Background: a lathe chuck centres discs on a spring-loaded pilot. This piece is the slide that carries the pilot's replaceable nose. Heights are from the chuck's front face.

- Slides in a hardened 48.000 mm bore, open from −11 to 14 mm, past an O-ring at 10 mm; sideways play 0.006 mm.
- Floats 4 mm back from its forward position, down to the bore's floor at −11.
- Spring: 26 mm outside, standing on that floor, 21 mm long when fitted; 96 to 144 N.
- A 4 mm dog point at −2.5 mm, reaching in to radius 21.5 mm, must stop it forward and keep it from turning.
- Nose: M12 × 1.25 thread, 15.994 mm spigot 5 mm long, shoulder at 24.5 mm. It is changed by hand.
- Carries a 4 kg disc during loading; coolant and fine chips.
- 120 pieces a year.

Run-out decides this piece. The outside is ground to 47.994 mm and the nose's 16 mm seat is ground in the same holding, so the two share one axis. The slide reaches back to −7 mm, which leaves exactly the 4 mm of float and keeps 21 mm of it in the bore when forward.

I turn it from 42CrMo4 and harden only the outside by induction. The sliding surface gets hard, while the thread, which is used at every nose change, stays tough.

From behind, a 27 mm pocket takes the spring and ends at 10 mm, where the spring presses. The thread begins there.

The dog runs in a slot 4.1 mm wide and 3 mm deep. Its rear end meets the dog when the slide is forward. Its front end keeps 0.5 mm clear at full float, so the bore's floor takes that stop. Between slot and spring pocket 7.5 mm of wall remains.

CAD program (FreeCAD, mm):

```python
"""Pilot step."""

import FreeCAD as App
import Part
from FreeCAD import Vector

BREAK = 0.5  # lead-in chamfer
LAP = 0.006  # off the slide's outside, lapped to its bore, on the diameter
SLIDER_R, SLIDER_Z, SLIDER_CHAMFER = 24, 24.5, 1
NOSE_SPIGOT_R = 8
NOSE_SPIGOT_Z = 19.5
NOSE_THREAD = 12
FLOAT = 4
SLIDER_BACK = -7
DOG_Z = -2.5
DOG_D = 4
DOG_SLOT_DEPTH = 3
SPRING_D = 26
SPRING_FRONT = 10


def turned(corners, chamfers, fillets):
    """The half section of a turned piece, corners as (r, z), all of them square;
    chamfers and fillets map a corner's number to its size."""
    points = [Vector(r, 0, z) for r, z in corners]
    ends = []
    for k, p in enumerate(points):
        size = chamfers.get(k) or fillets.get(k) or 0
        before = (points[k - 1] - p).normalize() * size
        after = (points[(k + 1) % len(points)] - p).normalize() * size
        ends.append((p + before, p + after))

    edges = []
    for k, p in enumerate(points):
        a, b = ends[k]
        edges.append(Part.makeLine(ends[k - 1][1], a))
        if k in chamfers:
            edges.append(Part.makeLine(a, b))
        elif k in fillets:
            centre = a + b - p
            middle = centre + (p - centre).normalize() * fillets[k]
            edges.append(Part.Arc(a, middle, b).toShape())
    return Part.Face(Part.Wire(edges))


def broken(*corners):
    return dict.fromkeys(corners, BREAK)


def dog_slot():
    """Its rear end meets the dog when the step is forward."""
    z = DOG_Z + (FLOAT + BREAK) / 2
    half = (FLOAT + BREAK + DOG_D) / 2
    w = (DOG_D + 0.1) / 2
    low, high = z - half + w, z + half - w
    x = SLIDER_R
    return Part.Face(Part.Wire([
        Part.makeLine(Vector(x, w, low), Vector(x, w, high)),
        Part.Arc(Vector(x, w, high), Vector(x, 0, z + half), Vector(x, -w, high)).toShape(),
        Part.makeLine(Vector(x, -w, high), Vector(x, -w, low)),
        Part.Arc(Vector(x, -w, low), Vector(x, 0, z - half), Vector(x, w, low)).toShape(),
    ]))


r, pocket, floor = SLIDER_R - LAP / 2, SPRING_D / 2 + 0.5, NOSE_SPIGOT_Z - 0.5
section = turned([(pocket, SLIDER_BACK), (r, SLIDER_BACK), (r, SLIDER_Z), (NOSE_SPIGOT_R, SLIDER_Z), (NOSE_SPIGOT_R, floor), (NOSE_THREAD / 2, floor),
                  (NOSE_THREAD / 2, SPRING_FRONT), (pocket, SPRING_FRONT)], {1: 0.7, 2: SLIDER_CHAMFER, 3: 0.7, **broken(0)}, broken(4, 7))
step = section.revolve(Vector(0, 0, 0), Vector(0, 0, 1), 360)
step = step.cut(dog_slot().extrude(Vector(-DOG_SLOT_DEPTH, 0, 0)))

result = step
Part.show(result)
```
